Design the upper deck of a drone's fuselage (20,000 a year, outdoor use), which carries electronics and guides two 1.35 kg batteries sliding in from behind, each pressing up with at most 40 N. In mm from the centreline, y rearward, z up from the deck's underside: a spine below has pilot holes for 2.9 mm screws at y = -64, -1, 31, 96; pack tops fall outward from z = -2 at x = ±12 to z = -2.6 at ±68 and end at ±73, with grooves to z = -3.5 at x = ±9 to ±11.8; the nose opening ahead of y = -80 is 123 wide, and the nose narrows ahead of y = -104, to 98 at y = -120. Fixing points (x/y) are: circuit board, z = 6, ±41/-43, ±41/63, 12/63; heat sink, same level, ±29.3/-29.5; blowers, z = 8, 34/-67, 6/-95, -6/-67, -34/-95; roof, z = 14, ±55/-100, ±59/-39, ±59/23, ±58/80, its rim 132 wide at z = 19, ending at y = 116. Cameras (10 round, bezel 13.4) look out at z = 11, sides y = -66, 53, tail x = ±51; rangers (21x9, bezel 24x12) at side y = -7, tail x = 0; cables rise through 46x20 at y = -106, two 6 mm drains at ±16/-57, one lead at 4.5/71.

So many fixing points at three levels above the floor call for a moulding, and PA6-GF30 gives stiff walls and rails that batteries can slide on. The floor is 2 mm thick and the walls rise to the roof's rim at 19 mm. Ahead of y = -80 the walls stop and a flat tongue, 122 mm wide, runs on into the nose.

Six rails 2.2 mm wide are moulded under the floor. The inner pair is 3.3 mm deep and ends in the packs' grooves, 0.2 mm short of their floor; it is pointed at the rear to lead a pack in. The outer ones are 1.7 and 2.0 mm deep and leave a little play, so a pack doesn't jam. At 164 mm long they spread the 40 N thinly.

Cored bosses take thread-forming screws for board, heat sink, blowers and roof, so no inserts are needed. One boss needs more floor: with a plain opening for the cables, the blowers' at 6/-95 would overhang it by 1.4 mm, and the wall between its pilot hole and the opening would be only 0.1 mm, which won't fill and which the screw would burst. So the floor runs on under this boss to y = -98, from x = 3 to 9, and is 2.1 mm wide beside the hole; the opening keeps 18 of its 20 mm there. Each optic has a shallow outside seat, and the two tail cameras get thickened pads because the wall slants by 18 degrees there.

The part in FreeCAD (millimetres):

```python
"""Deck tray. Its underside, the brief's z = 0, lies at z = 380 here; x and y are the brief's."""

import math
import FreeCAD as App
import Part
from FreeCAD import Vector

UP, DOWN, AFT, LEFT = Vector(0, 0, 1), Vector(0, 0, -1), Vector(0, 1, 0), Vector(1, 0, 0)
SIDES = (1, -1)
WALL = 2  # of the mouldings
SHUT_OFF = math.tan(math.radians(3.2))  # lean of the edges at which the halves of a mould shut on each other
PILOT = {2.2: 1.85, 2.9: 2.45}  # for thread-forming screws
DECK_Z = 380
DECK_SEAM = 399
DECK_HALF = 66
BULKHEAD_Y = -80
TAIL_Y = 116
SPINE_SCREWS = (-64, -1, 31, 96)
TOP_SCREWS = [(s * x, y) for s in SIDES for x, y in ((55, -100), (59, -39), (59, 23), (58, 80))]
TRAY_BOSS_Z = 394
TRAY_TONGUE = 61  # half the width of the deck's tongue in the nose
RISER_Y = -106  # cable way up through the tongue
FLIGHT_Y = 10
FLIGHT_Z = 386
FLIGHT_HOLES = [(x, y) for x in (-41, 41) for y in (-53, 53)] + [(12, 53)]
COMPASS_AT = (63, 350)
SINK_WALL = 1.5
SINK_SCREWS = [(s * 29.3, -39.5) for s in SIDES]
DRAIN_AT = (16, -57)
BLOWER_AT = (20, -81)
BLOWER_Z = 389.5
BLOWER_HOLES = [(-14, -14), (14, 14)]
OPTICS = {"Stereo camera": (13.4, 13.4, 10, 10, 14), "Infrared ranger": (24, 12, 21, 9, 7)}
SEAT = 0.8
BATTERY_RIM = 11.8
RAILS = [(10.4, 3.3), (22, 2.1), (52, 2.4)]
RAIL_RUN = (-61, 103)
RAIL_LEAD = 12


def both(half):
    """A symmetric outline from its +x half."""
    return [*half, *[(-p[0], *p[1:]) for p in reversed(half)]]


def rect(a0, a1, b0, b1, r=0):
    return [(a0, b0, r), (a1, b0, r), (a1, b1, r), (a0, b1, r)]


def around(a, b, length, width, r=0):
    return rect(a - length / 2, a + length / 2, b - width / 2, b + width / 2, r)


def section(points, level, inset=0):
    """An anticlockwise outline of corners (x, y, radius), set in by inset."""
    places = [Vector(p[0], p[1], level) for p in points]
    corners = []
    for i, here in enumerate(points):
        come = (places[i] - places[i - 1]).normalize()
        go = (places[(i + 1) % len(places)] - places[i]).normalize()
        turn = math.atan2(come.cross(go).z, come.dot(go))
        inward = UP.cross(come + go).normalize()
        tip = places[i] + inward * (inset / math.cos(turn / 2))
        if len(here) > 2 and here[2]:
            r = math.copysign(max(here[2] - math.copysign(1, turn) * inset, 0.4), turn)
            run = r * math.tan(turn / 2)
            corners.append([tip - come * run, tip + inward * (r / math.cos(turn / 2) - r), tip + go * run])
        else:
            corners.append([tip])
    edges = []
    for here, after in zip(corners, [*corners[1:], corners[0]]):
        if len(here) == 3:
            edges.append(Part.Arc(*here).toShape())
        edges.append(Part.LineSegment(here[-1], after[0]).toShape())
    return Part.Wire(edges)


def blend(sections):
    return Part.makeLoft(sections, True, True)


def stack(points, *levels):
    """An outline drawn through (level, inset) pairs: an extrusion with its draft and chamfers."""
    return blend([section(points, level, inset) for level, inset in levels])


def slab(points, start, end):
    """A straight extrusion."""
    return Part.Face(section(points, start)).extrude(UP * (end - start))


def peg(at, way, d, length, draft=0):
    """A boss or a hole, d across at its start, that narrows along its way by the draft in degrees."""
    if draft == 0:
        return Part.makeCylinder(d / 2, length, Vector(*at), way)
    return Part.makeCone(d / 2, d / 2 - length * math.tan(math.radians(draft)), length, Vector(*at), way)


def stadium(length, width, start, end, draft=0):
    """A disc or a slot shape along z that narrows from start to end."""
    if length == width:
        return peg((0, 0, start), UP if end > start else DOWN, width, abs(end - start), draft)
    return stack(around(0, 0, length, width, width / 2 - 0.2), (start, 0), (end, abs(end - start) * math.tan(math.radians(draft))))


def screw_bosses(body, tips, way, screw, length, depth=None):
    """Cored bosses for thread-forming screws; way runs from their tips to the wall that carries them."""
    body = body.fuse([peg(tip, way, 2.1 * screw, length + 0.5, -1) for tip in tips])
    return body.cut([peg(tip, way, PILOT[screw], depth or length, 0.55) for tip in tips])


def facing(at, way, across):
    return App.Placement(Vector(*at), App.Rotation(across, way.cross(across), way, "ZXY"))


WINDOWS = [
    *[(piece, facing((s * (DECK_HALF - 1), y, 391), Vector(s, 0, 0), Vector(0, -s, 0)))
      for s in SIDES for piece, y in (("Stereo camera", -66), ("Infrared ranger", -7), ("Stereo camera", 53))],
    *[("Stereo camera", facing((s * 51, 114 - SEAT, 391), AFT, Vector(s, 0, 0))) for s in SIDES],
    ("Infrared ranger", facing((0, TAIL_Y - 1, 391), AFT, LEFT)),
]


def seats():
    """The recess and the opening that each optic of the shell takes."""
    rooms = []
    for piece, place in WINDOWS:
        bezel_l, bezel_w, body_l, body_w, depth = OPTICS[piece]
        recess = stadium(bezel_l + 0.2, bezel_w + 0.2, 0, 3, -1)
        opening = stadium(body_l + 0.25, body_w + 0.25, 0.1, -min(depth, 9), 0.6)
        rooms += [room.transformed(place.toMatrix()) for room in (recess, opening)]
    return rooms


TAIL = [(DECK_HALF, 84, 20), (62, 108, 12), (38, TAIL_Y, 20)]
TRAY = both([(DECK_HALF, BULKHEAD_Y - 10), *TAIL])
RISER = around(0, RISER_Y, 46, 20, 4)
RISER_LAND = around(6, -95, 6, 6, 1)  # floor that runs on into the cable way, under a blower's boss


def battery_rails(level, way, play=0):
    """The inner rail runs in the battery's groove and is pointed to lead it in; the others clear its shell by the play."""
    start, end = RAIL_RUN
    rails = []
    for s in SIDES:
        for x, rise in RAILS:
            if x < BATTERY_RIM:
                plan = [(x - 1.1, start), (x + 1.1, start), (x + 1.1, end), (x + 0.4, end), (x - 1.1, end - RAIL_LEAD)]
            else:
                plan = rect(x - 1.1, x + 1.1, start, end)
                rise -= play
            rails.append(stack(mirrored(plan, s), (level - 0.5 * way, 0), (level + rise * way, 0.08)))
    return rails


def tray_room(wall=WALL):
    return stack(TRAY, (DECK_Z + wall, 3 + 0.4 * wall), (DECK_Z + 3 + 0.4 * wall, 0.3 + wall), (DECK_SEAM + 1, wall))


def tray_mouth(z):
    """Half the width between the front ends of the tray's walls, which thicken toward the floor."""
    return DECK_HALF - WALL - 0.1 - (DECK_SEAM - z) * SHUT_OFF


def mirrored(points, side):
    return points if side > 0 else both(points)[len(points):]


floor = DECK_Z + WALL
tray = stack(TRAY, (DECK_Z, 3), (DECK_Z + 3, 0.3), (DECK_SEAM, 0))
tray = tray.fuse([peg((0, 0, SEAT), DOWN, 15.3, 9, -1).transformed(place.toMatrix()) for _, place in WINDOWS[6:8]])
tray = tray.cut(tray_room())
tray = tray.fuse([
    blend([section(mirrored(rect(tray_mouth(z), DECK_HALF - 1.6, BULKHEAD_Y - 1, BULKHEAD_Y + run), s), z)
           for z, run in ((floor - 0.2, 2.4), (DECK_SEAM, 1.6))])
    for s in SIDES
])
tray = tray.cut(stack(rect(-80, 80, -120, BULKHEAD_Y), (DECK_Z - 1, -0.35), (DECK_SEAM + 1, -0.05)))
tray = tray.fuse(slab(both([(40, -120, 3), (TRAY_TONGUE, -102, 3), (TRAY_TONGUE, BULKHEAD_Y + 2)]), DECK_Z, floor))  # tongue into the nose
tray = tray.fuse(battery_rails(DECK_Z, -1, 0.4))
tray = screw_bosses(tray, [(x, y, TRAY_BOSS_Z) for x, y in TOP_SCREWS], DOWN, 2.2, TRAY_BOSS_Z - floor, 10)
tray = screw_bosses(tray, [(x, FLIGHT_Y + y, FLIGHT_Z) for x, y in FLIGHT_HOLES + SINK_SCREWS], DOWN, 2.2, FLIGHT_Z - floor, 5.1)
tray = screw_bosses(tray, [(s * BLOWER_AT[0] + x, BLOWER_AT[1] + y, BLOWER_Z - SINK_WALL) for s in SIDES for x, y in BLOWER_HOLES],
                    DOWN, 2.2, BLOWER_Z - SINK_WALL - floor, 7.1)
tray = tray.cut(seats())
tray = tray.cut(slab(RISER, DECK_Z - 1, floor + 1).cut(slab(RISER_LAND, DECK_Z - 2, floor + 2)))
tray = tray.cut([peg((0, y, floor + 1), DOWN, 3.2, 4) for y in SPINE_SCREWS])
tray = tray.cut(slab(around(4.5, COMPASS_AT[0] + 8, 4, 6.5, 0.8), DECK_Z - 1, floor + 1))
tray = tray.cut([peg((s * DRAIN_AT[0], DRAIN_AT[1], floor + 1), DOWN, 6.2, 4) for s in SIDES])

result = tray.removeSplitter()
Part.show(result)
```
